A toy robot's two eyes shine through this window piece in the front of its head, which is made of an upper and a lower shell, 1.5 mm thick, that meet at mid-height of the window. The window is about 57 mm wide and 20 mm high, with its lower edge arched up 2 mm in the middle, and the shells' curved outer skin lies about 17 mm ahead of the face of an upright eye board; on that face, at the seam's height and 14 mm to each side of centre, stand two 5 mm LEDs, 8.6 mm tall with 5.8 mm collars. Children will poke it, it falls with the robot from a 0.75 m table, each eye should show as its own spot of light, and 100,000 are needed a year.

It has to pass light and survive fingers and falls, so I choose clear orange polycarbonate, injection moulded and drawn forward.

The two shells close above and below the window, so they can trap the piece without a fastener. A flange 1.6 mm larger than the window all round lies behind their walls and stops it coming out. The lens stands in the window with 0.15 mm of play, 0.4 mm below the head's skin. It is 2.5 mm thick; the flange is half that.

A tube runs back from the lens round each LED, with a 6.4 mm mouth over the 5.8 mm collar. The tubes are as clear as the lens, so they do not screen the eyes from each other, and some stray light will show round them. The spots stay apart by distance: the LEDs end about 5 mm behind the lens, where even a beam that spreads 60 degrees to each side reaches only 2.5 + 5 x tan 60° = 11 mm from its axis, short of the 14 mm to the middle. The tubes end 0.2 mm short of the board. When a child pushes the lens they land on the board, since the flange cannot hold an inward push. The inside corners at the roots of the tubes are rounded by 0.7 mm, because polycarbonate cracks from sharp ones. Left sharp, the corner where the lens steps down to the flange would be such a place all round, so it is rounded too, by 0.3 mm. The shells' edges stand 0.15 mm off both faces there, and even in a square corner they clear that radius by 0.3 - (0.3 - 0.15) x √2 = 0.09 mm; 0.7 mm would leave them no gap.

The part in build123d (millimetres):

```python
"""Visor. A lens with a flange behind the shells, and a tube round each eye.
x runs across the head from its centre, y forward, and z up from the seam; the eye board's face is at y = 2."""

import functools
import math
from build123d import *

CUT, CLIP = Mode.SUBTRACT, Mode.INTERSECT
FRONT = Plane.XZ  # outlines in (x, z), heights toward the rear
WALL = 1.5
DRAFT = 1.0
CORNER = 0.7
STEP_CORNER = 0.3  # between lens and flange, where it must clear the shells' edges
PLAY = 0.15
HEAD_PLAN = [(0.28, -1), (0.8, -0.66), (1, -0.1), (1, 0.44), (0.72, 0.88), (0.3, 1)]  # control points of the right side, in parts of the half sizes
HEAD = [(-24.6, 6, -13, -3), (-24.4, 22, -27, 8), (-18, 36, -46, 16), (-6, 41.5, -52.7, 19.2), (0, 41.8, -53, 19.5), (6, 41.5, -52.7, 19.2),
        (16, 36.5, -49, 14), (23.8, 19, -27, 5), (24, 5, -14, -5)]  # height, half width, rear, front
VISOR = [(-29, 0, 12), (-26.5, -10, 6), (0, -8, 30), (26.5, -10, 6), (29, 0, 12), (26.5, 10, 6), (-26.5, 10, 6)]
EYE_X = 14
EYE_BOARD_Y = 2


def outline(corners, grow=0):
    """The face within corners (x, y) or (x, y, radius), grown all round."""
    points = [Vector(c[:2]) for c in corners]
    if sum(a.cross(b).Z for a, b in zip(points, points[1:] + points[:1])) < 0:
        return outline(corners[::-1], grow)
    moved = []
    for before, here, after, corner in zip(points[-1:] + points, points, points[1:] + points[:1], corners):
        a, b = (here - before).normalized(), (after - here).normalized()
        radius = corner[2] if len(corner) > 2 else 0
        moved.append((here + Vector(a.Y + b.Y, -a.X - b.X) * (grow / (1 + a.dot(b))), radius and max(radius + grow * math.copysign(1, a.cross(b).Z), 0.4)))
    with BuildSketch() as sketch:
        Polygon(*[point for point, _ in moved], align=None)
        for point, radius in moved:
            if radius:
                fillet(sketch.vertices().sort_by_distance(point)[0], radius)
    return sketch.face()


def drafted(corners, a, b, draft=DRAFT, grow=0, edge=0):
    """An outline at height a, extruded to b and narrowing on the way; the far edge may be rounded."""
    solid = Solid.extrude(outline(corners, grow), (0, 0, b - a))
    if draft:
        solid = solid.draft([f for f in solid.faces() if abs(f.normal_at().Z) < 0.5], Plane.XY, math.copysign(1, b - a) * draft)
    if edge:
        solid = solid.fillet(edge, solid.faces().sort_by(Axis.Z)[-1 if b > a else 0].edges())
    return Pos(0, 0, a) * solid


def prism(corners, a, b, plane=Plane.XY, mode=Mode.ADD, **how):
    add(plane.location * drafted(corners, a, b, **how), mode=mode)


def revolved(corners, arc=(0, 360), grow=0):
    """A section (radius, height) turned about z."""
    return Rot(0, 0, arc[0]) * Solid.revolve(Plane.XZ.location * outline(corners, grow), arc[1] - arc[0], Axis.Z)


def peg(d, a, b, at=(0, 0), plane=Plane.XY, mode=Mode.ADD, draft=DRAFT, lead=0):
    """A round boss or hole, d across at height a and narrowing toward b, where it may have a lead-in."""
    tip, back = d / 2 - abs(b - a) * math.tan(math.radians(draft)), math.copysign(lead, b - a)
    end = [(tip, b - back), (tip - lead, b)] if lead else [(tip, b)]
    add(plane.location * Pos(*at) * revolved([(0, a), (d / 2, a), *end, (0, b)]), mode=mode)


def sculpted(net, wall=0, ends=(1, 1), ring=False):
    """A smooth solid lofted through rows of control points that run anticlockwise; with wall, the room in it.
    ends: by how many walls the first and the last row move in. A row that is no ring is closed by a line."""
    net = [[Vector(p) for p in row] for row in net]
    rows, count = len(net), len(net[0])

    def way(points, k, wraps=False):
        steps = [points[(i + 1) % len(points)] - points[i] for i in (k - 1, k) if wraps or 0 <= i < len(points) - 1]
        return sum((s.normalized() for s in steps), Vector())

    def inward(i, j):
        if 0 < i < rows - 1:
            return way([row[j] for row in net], i).cross(way(net[i], j, ring)).normalized()
        up = (net[i][count // 3] - net[i][0]).cross(net[i][2 * count // 3] - net[i][0]).normalized()
        return up.cross(way(net[i], j, ring)).normalized() + up * (-ends[1] if i else ends[0])

    net = [[p + inward(i, j) * wall for j, p in enumerate(row)] for i, row in enumerate(net)]
    sections = [net[0]]
    for i in range(1, rows - 1):
        first, last = 1 if i == 1 else 0.5, 1 if i == rows - 2 else 0.5
        for t in (0.25, 0.5, 0.75, 1):
            sections.append([b + (a - b) * (first * (1 - t) ** 2) + (c - b) * (last * t * t) for a, b, c in zip(*net[i - 1:i + 2])])
    if ring:
        return Solid.make_loft([Wire(Edge.make_bspline(s, range(count + 1), 2, periodic=True)) for s in sections])
    knots = [0, 0, *range(count - 1), count - 2, count - 2]
    return Solid.make_loft([Wire([Edge.make_bspline(s, knots, 2), Edge.make_line(s[-1], s[0])]) for s in sections])


def corners_of(part, where=lambda point: True, among=None, hollow=True):
    """The sharp inside (or outside) corners of a part, or of some of its edges, whose middles lie where asked."""
    sides, corners = {}, []
    for face in part.faces():
        for edge in face.edges():
            sides.setdefault(edge, []).append((face, edge))
    for edge in part.edges() if among is None else among:
        if len(sides[edge]) == 2 and where(middle := edge @ 0.5):
            (first, run), (second, _) = sides[edge]
            if second.normal_at(middle).cross(first.normal_at(middle)).dot(run % 0.5) * (1 if hollow else -1) > 0.3:
                corners.append(edge)
    return corners


@functools.cache
def head_form(wall=0):
    """The whole head as a solid; with wall, the room in it."""
    plan = HEAD_PLAN + [(-x, y) for x, y in HEAD_PLAN[::-1]]
    return sculpted([[(x * half, (front + rear + y * (front - rear)) / 2, z) for x, y in plan] for z, half, rear, front in HEAD], wall, ring=True)


def visor_opening(mode, grow=0):
    prism(VISOR, 5, -25, FRONT, mode, draft=0, grow=grow)


with BuildPart() as flange:
    add(head_form(WALL + PLAY))
    visor_opening(CLIP, 1.6)
with BuildPart() as tubes:
    for x in (-EYE_X, EYE_X):
        peg(8.8, -EYE_BOARD_Y - 0.2, -22, (x, 0), FRONT, draft=-DRAFT)
        peg(6.4, -EYE_BOARD_Y, -23, (x, 0), FRONT, CUT)
    add(head_form(WALL / 2), mode=CLIP)
with BuildPart() as visor:
    add(head_form(0.4))
    visor_opening(CLIP, -PLAY)
    add(flange.part)
    add(head_form(WALL + 1.4), mode=CUT)
    add(tubes.part)
    fillet(corners_of(visor.part, among=visor.edges(Select.NEW)), CORNER)
    fillet(corners_of(visor.part), STEP_CORNER)  # the only sharp inside corner left: the lens's step down to the flange

result = visor.part
```
